Insulating body of a three-pole 380 V contactor on an upright panel. Datum: panel plane z=0, body centre x=y=0; mm.
- Panel: M4 screws on 56×58. Envelope 80×80×105.
- Carrier: crossbar 63×6.5, front at z 58, slides 5.5 rearward; end shoes reach z 42. Five posts, pitch 13.1, 8.2 wide: three 6.5 high to z 86; two (x ±13.1) 8 high to z 84.1.
- Ten flat contacts, 10.6×1.2, backs at z 62.3, starting at |y| 9.3; M3.5×7 screws at |y| 24.3.
- Four U-shaped contacts at x ±13.1, gripping z 77.9–83.1 inside |y| 15.8; screws at |y| 11.7.
- All 14 of these screws carry 1 mm washers and turn in tapped collars, 4.7 across, that stand 1.1 rearward of the strip.
- Coil: flange front z 22.1; terminal towers 13 wide at x −13.4 (above) and 13.4 (below).
- Cover: 66.4×44, bosses ending at z 16, 2.9 tapping screws on 54×32.
- Between bays: 5.5 clearance, 6.3 creepage. Arcs nearby.
- 300,000 yearly.

Arcs and live screws call for a flame-retardant insulator, and the volume pays for an injection mould, so this is glass-filled PA6 of a flame-retardant grade, UL 94 V-0.

A deck at z 58 parts the magnet room behind from five contact bays in front. Barriers 2.2 mm thick at the root part the bays, which open upward and downward so that two slides can form them with 0.5° of draft.

Lips on the barriers reach 0.95 mm over each edge of a flat contact, which is pressed in from outside. Blocks further forward take the U-shaped contacts, and holes behind the contacts clear the screw tips.

Ribs guide the carrier's shoes with at least 0.15 mm a side. The two 8 mm posts run in front guides with the same play, so the carrier is held near both ends.

Columns of 6 mm, tied to the side walls, take the cover screws. The 9 mm feet are cored to avoid thick sections. Notches let the coil's towers out. They start at |y| 21, just inside the wall; from 19.5 they would also cut two of the four ribs that stop the coil's flange back by 0.25 mm, all but a lip 0.2 mm wide.

The part in build123d (millimetres):

```python
"""Housing."""

import math
from build123d import *

WIDTH, HEIGHT, BODY_H, FRONT, DEPTH = 70, 68.5, 47.5, 86, 91
DRAFT = 0.5
SLOPE = math.tan(math.radians(DRAFT))
PLAY = 0.25  # a side, between mouldings that slide
GUIDE_PLAY = 0.15  # a side, where the carrier bears its weight
EASE = 0.3  # round collars and rivet tails
FIX_X, FIX_Y, FIX_D = 56, 58, 5  # panel fixing for M4 screws
FOOT_X, FOOT_T = 20.5, 9
FOOT_SLOT, FOOT_SLOT_PITCH = (1.6, 7), 9.6  # coring in the feet
PITCH, BARRIER_T, BARRIER_Z, NOSE_R, HEEL_R = 13.1, 2.2, 56, 15.5, 3
MAIN, AUX = (-2 * PITCH, 0, 2 * PITCH), (-PITCH, PITCH)  # middles of the bays
LEDGE_Y, LEDGE_Z = 28.3, 51.5
DECK_Z, SEAT_Z, SEAT_Y, TROUGH_Z = 58, 62.3, 28.2, 58.7  # deck between magnet and contacts
LIP_Y, LIP_Z = 19.5, 65.5  # lips over the fixed contacts
FACE_Z, FACE_Y, WINDOW_Y, RIM = 83.1, 16.4, 4.7, 1.4
POCKET_Y, POCKET_W, POCKET_FLOOR = 3.7, 9.3, 6
BLOCK_Y, BLOCK_Z = 15.8, 77.9  # block that an NC contact grips
SEAM_X, SEAM_STEP = 33, 0.2  # the slides' seams along the body
SIGHT, SIGHT_Z = 12, 30  # window over the coil
PLATE_X, PLATE_W, PLATE_RISE = 12.5, 38, 0.8  # frame of the rating plate
ROOM_W, ROOM_H = 64.6, 42.6  # magnet room
COVER_W = 66.4
COVER_H = 44
FLOOR_Z = 3.3
COVER_SCREWS, COVER_SCREW_L, PILOT_D = (54, 32), 13, 2.4
COLUMN_D = 6
COLUMN_RIB = 1.6
BOSS_Z = 16
SINK = 13.5
GUIDE_X, GUIDE_Z, STOP_X, STOP_Y, RIB = 29.5, 35, 7.4, 19, 2.4  # ribs that guide the carrier and stop the bobbin
SCREW_L = 7
WASHER_T = 1
STRIP_T = 1.2
STRIP_W = 10.6
COLLAR_H = 1.1
COLLAR_SLOT = 5.2
STRIP_Y = 9.3
TERMINAL_Y = 24.3
LOCK_D = 3.8
NC_Y = 11.7
GROOVE_PLAY = 0.1
LOCK_DEPTH = SCREW_L - WASHER_T - STRIP_T + 0.5
WIPE = 1.9
AUX_TIP = (3.5, 0.6, 0.25)
AUX_W = 4.7
CRANK = 1.7
FIXED_Z = SEAT_Z + STRIP_T
NC_BACK = BLOCK_Z - STRIP_T
NC_Z = NC_BACK - 2 * AUX_TIP[1] + CRANK
POST_W = 8.2
POST_H = 6.5
POST_END = 5
AUX_POST_H = 8
AUX_END = NC_Z + WIPE + POST_END  # stays in its guide through the stroke
COIL_Z = 22.3
FLANGE_DRAFT = 0.2
TOWER_X = -13.4
TOWER_W = 13
TOWER_FRONT = COIL_Z - FLANGE_DRAFT
NOTCH_Y = 21  # just inside the wall, so that the towers' notches spare the bobbin's stops
ENDS = (Rot(0, 0, 0), Rot(0, 0, 180))  # line side above, load side below
UP = (Align.CENTER, Align.CENTER, Align.MIN)
DOWN = (Align.CENTER, Align.CENTER, Align.MAX)
CUT = Mode.SUBTRACT


def pairs(bays, y=0, z=0):
    """An upper and a lower place in each bay."""
    return [Pos(x, 0, z) * end * Pos(0, y) for x in bays for end in ENDS]


def opposed(x, y=0, z=0):
    """A place and its twin half a turn round the magnet's axis."""
    return [end * Pos(x, y, z) for end in ENDS]


def slab(width, y0, y1, z0, z1, mode=Mode.ADD):
    """A box centred across x, between limits in y and z."""
    with Locations((0, (y0 + y1) / 2, z0)):
        Box(width, y1 - y0, z1 - z0, align=UP, mode=mode)


def symmetric(half):
    """Corners (u, v, radius) of an outline, from those of its right half."""
    return half + [(-u, v, r) for u, v, r in reversed(half)]


def outline(corners):
    with BuildSketch() as face:
        Polygon(*[c[:2] for c in corners], align=None)
        for u, v, radius in corners:
            if radius:
                fillet(face.vertices().sort_by_distance((u, v, 0))[0], radius)
    return face.sketch


PLAN = symmetric([(WIDTH / 2, 0, 0), (WIDTH / 2 - DEPTH * SLOPE, DEPTH, 0)])
LOCKS = pairs(MAIN + AUX, TERMINAL_Y, SEAT_Z) + pairs(AUX, NC_Y, FACE_Z)  # where terminal screws enter the housing


def magnet_room():
    """The hollow that opens to the rear of the housing"""
    with BuildPart() as room:
        with BuildSketch():
            RectangleRounded(ROOM_W, ROOM_H, 1.5)
        extrude(amount=DECK_Z, taper=DRAFT)
        with BuildSketch(Plane.XY.offset(BOSS_Z)):  # columns for the cover screws, tied to the side walls
            with GridLocations(COVER_SCREWS[0] + COLUMN_D, COVER_SCREWS[1], 2, 2):
                Rectangle(COLUMN_D, COLUMN_RIB)
        extrude(amount=DECK_Z - BOSS_Z, taper=-DRAFT, mode=CUT)
        with Locations((0, 0, BOSS_Z)), GridLocations(*COVER_SCREWS, 2, 2):
            Cone(COLUMN_D / 2, COLUMN_D / 2 + 0.4, DECK_Z - BOSS_Z, align=UP, mode=CUT)
            Cylinder(PILOT_D / 2, SINK + COVER_SCREW_L + 1 - BOSS_Z, align=UP)
            Cone(PILOT_D / 2 + 0.4, PILOT_D / 2, 1, align=UP)
        with BuildSketch(Plane.XY.offset(DECK_Z)):  # carrier guides
            with GridLocations(2 * GUIDE_X + 4, POST_H + 2 * GUIDE_PLAY + RIB, 2, 2):
                Rectangle(4, RIB)
        extrude(amount=GUIDE_Z - DECK_Z, taper=DRAFT, mode=CUT)
        with BuildSketch(Plane.XY.offset(DECK_Z)):  # stops for the bobbin's rear flange, beside the return springs
            with GridLocations(2 * STOP_X, ROOM_H, 2, 2):
                Rectangle(RIB, ROOM_H - 2 * STOP_Y)
        extrude(amount=TOWER_FRONT - DECK_Z, taper=DRAFT, mode=CUT)
        Box(COVER_W + 2 * PLAY, COVER_H + 2 * PLAY, FLOOR_Z + PLAY, align=UP)  # the cover seats on its bosses only
        ways = ((MAIN, LIP_Z, POST_H + 2 * PLAY), (AUX, AUX_END + EASE, AUX_POST_H + 2 * GUIDE_PLAY))
        for bays, end, high in ways:  # for the carrier's posts
            with BuildSketch(Plane.XY.offset(end)):
                with Locations(*[(x, 0) for x in bays]):
                    Rectangle(POST_W + 2 * PLAY, high)
            extrude(amount=DECK_Z - end, taper=-DRAFT)
        with BuildSketch():  # coring in the feet
            with GridLocations(FIX_X, FIX_Y, 2, 2), GridLocations(FOOT_SLOT_PITCH, 0, 2, 1):
                RectangleRounded(*FOOT_SLOT, 0.5)
        extrude(amount=FOOT_T - RIB, taper=DRAFT)
    return room.part


top, body, bay = HEIGHT / 2, BODY_H / 2, (PITCH - BARRIER_T) / 2
with BuildPart() as housing:
    # side walls and barriers
    with BuildSketch(Plane.XZ):
        add(outline(PLAN))
    plan = extrude(amount=HEIGHT, both=True)
    with BuildSketch(Plane.YZ):
        add(outline([(0, BARRIER_Z, 0), (top, BARRIER_Z, HEEL_R), (top, FRONT, NOSE_R), (0, FRONT, 0)]))
    extrude(amount=WIDTH, both=True, mode=Mode.INTERSECT)
    with BuildSketch():
        with GridLocations(PITCH, 0, 5, 1):
            add(outline(symmetric([(bay, 0, 0), (bay + HEIGHT * SLOPE, HEIGHT, 0)])))
    extrude(amount=FRONT, mode=CUT)
    fillet([e for e in housing.edges() if e.length > HEEL_R + 1 and e.center().Y > 1], 0.4)
    mirror(about=Plane.XZ)
    # body, ledge and the seat of the fixed contacts
    with BuildSketch(Plane.YZ):
        add(outline(symmetric([(body, 0, 0), (body, LEDGE_Z, 0), (LEDGE_Y, LEDGE_Z + 0.1, 1.5), (LEDGE_Y, BARRIER_Z, 0),
                               (body, BARRIER_Z, 0), (body, TROUGH_Z, 0), (SEAT_Y, TROUGH_Z + 0.1, 0.8), (SEAT_Y, SEAT_Z, 0)])))
    extrude(amount=WIDTH / 2, both=True)
    # gussets and lips on each barrier
    with BuildSketch(*[Plane.YZ.offset((k - 2.5) * PITCH) for k in range(6)]):
        add(outline(symmetric([(LEDGE_Y, BARRIER_Z, 0), (LEDGE_Y, BARRIER_Z + 0.6, 0), (body, BARRIER_Z + 2, 0)])))
        add(outline(symmetric([(LIP_Y, SEAT_Z, 0), (LIP_Y, LIP_Z, 0)])))
    extrude(amount=(PITCH - POST_W) / 2 - PLAY, both=True)
    # feet
    with BuildPart() as feet:
        with BuildSketch():
            with GridLocations(WIDTH / 2 + FOOT_X, 0, 2, 1):
                RectangleRounded(WIDTH / 2 - FOOT_X, HEIGHT, 1.5)
        extrude(amount=FOOT_T, taper=DRAFT)
        fillet(feet.edges().group_by(Axis.Z)[-1], 0.7)
    add(plan, mode=Mode.INTERSECT)
    # seams and rounded edges along the body
    with Locations((0, 0, FOOT_T)), GridLocations(WIDTH, BODY_H, 2, 2):
        Box(WIDTH - 2 * SEAM_X, 2 * SEAM_STEP, LEDGE_Z - FOOT_T, align=UP, mode=CUT)
    fillet([e for e in housing.edges() if abs(e.center().X) > SEAM_X + 1 and FOOT_T + 1 < e.center().Z < LEDGE_Z - 1], 0.5)
    # front panels with sunk fields, above and below the three windows
    with Locations(*pairs(MAIN)):
        slab(PITCH, WINDOW_Y, FACE_Y, FACE_Z, FRONT)
        slab(2 * bay + 0.3, WINDOW_Y + RIM, FACE_Y - RIM, FRONT - 0.8, FRONT, CUT)
    # blocks and raised pockets of the NC terminals
    with Locations(*pairs(AUX)):
        slab(PITCH, 0, BLOCK_Y, BLOCK_Z, FACE_Z)
        slab(PITCH, 0, FACE_Y, FACE_Z, FRONT)
    with BuildSketch(Plane.XY.offset(FRONT)):
        with Locations(*pairs(AUX)):
            side = PITCH - bay - FACE_Y * SLOPE
            add(outline(symmetric([(side, POCKET_Y, 1.5), (side, FACE_Y, 0)])))
    extrude(amount=DEPTH - FRONT, taper=DRAFT)
    with BuildSketch(Plane.XY.offset(DEPTH)):
        with Locations(*pairs(AUX, FACE_Y)):
            Rectangle(POCKET_W, 2 * (FACE_Y - POCKET_FLOOR))
    extrude(amount=FACE_Z - DEPTH, taper=DRAFT, mode=CUT)
    with Locations(*pairs(AUX)):
        slab(POCKET_W, 0, POCKET_Y, FRONT - 0.4, FRONT, CUT)
    # rating plate's frame and the window over the coil
    with BuildSketch(Plane.XZ.offset(-body)):
        with Locations((PLATE_X, (FOOT_T + COIL_Z) / 2)):
            Rectangle(PLATE_W, COIL_Z - FOOT_T)
            Rectangle(PLATE_W - 2 * RIM, COIL_Z - FOOT_T - 2 * RIM, mode=CUT)
    extrude(amount=-PLATE_RISE)
    with BuildSketch(Plane.XZ.offset(-body)):
        with Locations((0, SIGHT_Z)):
            RectangleRounded(SIGHT, SIGHT, 1.5)
    extrude(amount=4, taper=1, mode=CUT)
    add(magnet_room(), mode=CUT)
    with Locations(*opposed(TOWER_X)):  # notches for the coil's terminal towers
        slab(TOWER_W + 2 * PLAY, NOTCH_Y, top, 0, TOWER_FRONT + PLAY, CUT)
    # each fixed contact is pressed home from outside; barbs hold it, and its screw's tip stands in a hole
    with Locations(*pairs(MAIN + AUX)):
        slab(STRIP_W + 2 * GROOVE_PLAY, STRIP_Y, LIP_Y, SEAT_Z, FIXED_Z, CUT)
    with Locations(*pairs(MAIN + AUX, 0, SEAT_Z), *pairs(AUX, 0, FACE_Z)):
        slab(COLLAR_SLOT, STRIP_Y - EASE, LEDGE_Y, -COLLAR_H - EASE, 0, CUT)
    with Locations(*pairs(AUX, 0, BLOCK_Z)):  # clears the rivet tails, and lets an NC bridge pass on edge
        slab(AUX_W, 0, LEDGE_Y, 0, COLLAR_H + EASE, CUT)
    with Locations(*LOCKS):
        Cylinder(LOCK_D / 2, LOCK_DEPTH, align=DOWN, mode=CUT)
    with GridLocations(FIX_X, FIX_Y, 2, 2):
        Cone(FIX_D / 2 + 0.1, FIX_D / 2, FOOT_T, align=UP, mode=CUT)

result = housing.part
```
